The flight controller of a six-rotor drone stands on four soft gel mounts, and its motion sensors must not feel the rotors, which turn at 30 to 56 Hz and hover near 41. The board with its parts weighs only about 45 g. Each mount has an upright stiffness of 0.8 N/mm, so by itself the board would resonate at about 42 Hz. Design something to go between mounts and board that cures this.

From the board's centre the mounts are at x = ±39 and y = ±37 mm, with M3 threads and 10 mm faces. The board, 102 x 88 mm, has its holes in the same places and is carried on small spacers above your part. Keep within 115 x 100 mm, because cables hang in loops around it. It sits under a rain cover, where the air can be damp. 60 a year.

The mounts are given, so the way to lower the resonance is mass. Four of them make 3.2 N/mm. To get well under 30 Hz I aim at 18 or less straight up and down, which needs at least 0.25 kg on the mounts, or some 205 g more than the board.

A plate of the board's own outline, 102 x 88 mm, reaches that in 3 mm stainless steel. In aluminium the same plate weighs 73 g and leaves the resonance at 26 Hz, too close to the slowest rotor speed. Stainless 304 also needs no coating in damp air, and it isn't noticeably magnetic.

It is laser-cut and tumbled, so that no sharp edge rubs on the cables. The corners have a 3 mm radius. Four 3.4 mm holes lie over the mounts, and the same M3 screws can hold board, spacers and plate. The shape is symmetrical, so the mass stays centred over the mounts.

The 18 Hz holds only for motion straight up and down, and a plate of the board's outline falls short in rocking. The mounts stand far out compared with its mass, so such a plate and the board rock at about 23 Hz about y and 26 Hz about x. About x that is as close to the slowest rotor speed as the aluminium plate was. At 30 Hz it more than doubles any tilting of the frame about x, and makes tilting about y some 1.6 times as large.

So the plate is larger than the board, 112 x 96 mm, and 4 mm thick. It weighs about 340 g, and with the board it resonates at 14.5 Hz upright and rocks at 18 Hz about y and 20 Hz about x. At 30 Hz it still passes on about three quarters of any tilting about x and half of that about y; near 41 Hz, in hover, it passes on less than a third. In aluminium this plate would rock about x at 31 Hz, among the rotor speeds. I don't fill the whole 115 x 100 mm, because the plate sways on its soft mounts: 1.5 mm stays free at each end and 2 mm along each long side.

The part in FreeCAD (millimetres):

```python
"""Inertia plate."""

import FreeCAD as App
import Part
from FreeCAD import Vector

INERTIA_SIZE = (112, 96)  # larger than the board, so that rocking too stays below the rotors' speed
FC_HOLES = (39, 37)
INERTIA_T = 4
CLEAR = {3: 3.4}
SIDES = (1, -1)


def holes(d, spots, along, depth):
    """Round holes from each spot along a direction."""
    return [Part.makeCylinder(d / 2, depth, spot, along) for spot in spots]


def mirrored(spots):
    return [(sx * x, y) for x, y in spots for sx in SIDES]


def quartered(spots):
    return [(x, sy * y) for x, y in mirrored(spots) for sy in SIDES]


def make_inertia_plate():
    """Rides on the isolators with the flight controller, and brings their resonance down below the rotors' speed."""
    length, width = INERTIA_SIZE
    plate = Part.makeBox(length, width, INERTIA_T, Vector(-length / 2, -width / 2, 0))
    corners = [e for e in plate.Edges if abs(e.CenterOfMass.z - INERTIA_T / 2) < 1e-6]
    plate = plate.makeFillet(3, corners)
    spots = [Vector(x, y, 0) for x, y in quartered([FC_HOLES])]
    return plate.cut(holes(CLEAR[3], spots, Vector(0, 0, 1), INERTIA_T))


result = make_inertia_plate()
Part.show(result)
```
